Two 3 mm side plates of a small robot's hip must be held 20 mm apart, at points where servos leave little room. Twelve of these are needed a year, all alike.
- Length between the plates: 20 mm, with square ends, since the plates carry the joint alignment.
- One M3 × 10 screw enters from each side through the plate, on the part's own axis.
- Measured from that axis, one servo case is 4.6 mm away and another, on the opposite side, 5.4 mm. Nearer still are two things fixed to that second servo, each 3.9 mm away: the heads of its mounting screws at one of the hip's two spacers, and the pivot stub under it at the other.
- The part must not turn while the second screw is tightened, and a slim spanner should be able to hold it.
- It carries clamping force and small side loads from walking, indoors.

The spanner asks for flats, so I start from hexagon bar and only face and tap it. With 6 mm across flats the corners reach 3.5 mm from the axis, which leaves 1.1 mm to the nearer servo and 0.4 mm to the screw heads and the stub, however the bar is turned. An 8 mm bar would reach 4.62 mm, and even its flats, at 4 mm, would foul the screw heads and the stub. Round an M3 thread, the 6 mm bar still has 1.5 mm of wall at the flats.

With both servos in place, a spanner does not reach those flats: the servo cases stand 4.6 + 5.4 = 10 mm apart, and the jaws of a 6 mm spanner are about 14 mm across. So both screws are tightened before the nearer servo goes in. Its case slides in from outside afterwards, through the windows in both side plates, and its nuts between the plates are still reached from above and below.

Until then a slim spanner, 3 mm thick, holds the bar from that open side. At the stub it comes in level. At the screw heads it comes down at about 50° and passes between the two heads, which are 4.3 mm apart; its jaws can reach about 3 mm past the axis there, and 1.7 mm covers a flat. Turn the bar to suit before the first screw is tight. To tighten a screw later, with both servos in place, hold the opposite one with its own hex key; if the bar turns at all, it only draws that screw tighter.

The material is aluminium 6061, anodised black. Each screw enters by 10 − 3 = 7 mm, so the two tips stay 6 mm apart. At this length I drill from both ends until the holes meet and tap right through, which leaves no blind thread bottom to clear. A small countersink at each end starts the screw and keeps a raised thread edge from lifting the plate off the face.

The part in build123d (millimetres):

```python
"""Hip spacer."""

from build123d import *

M3 = 3
HEX_AF = 6  # spacer bar
SPACER_THREAD = 9
SPACER_DRILL = 11
M3_CORE = 2.5
THREAD_CHAMFER = 0.2
HIP_GAP = 20  # between the hip's side plates
length = HIP_GAP

with BuildPart() as bar:
    with BuildSketch():
        RegularPolygon(HEX_AF / 2, 6, major_radius=False)
    extrude(amount=length)
    with Locations(Pos(0, 0, length), Rot(180, 0, 0)):
        Hole(M3_CORE / 2, SPACER_DRILL)
        CounterSinkHole(M3 / 2, M3 / 2 + THREAD_CHAMFER, length if length < 2 * SPACER_DRILL else SPACER_THREAD, 90)

result = bar.part
```
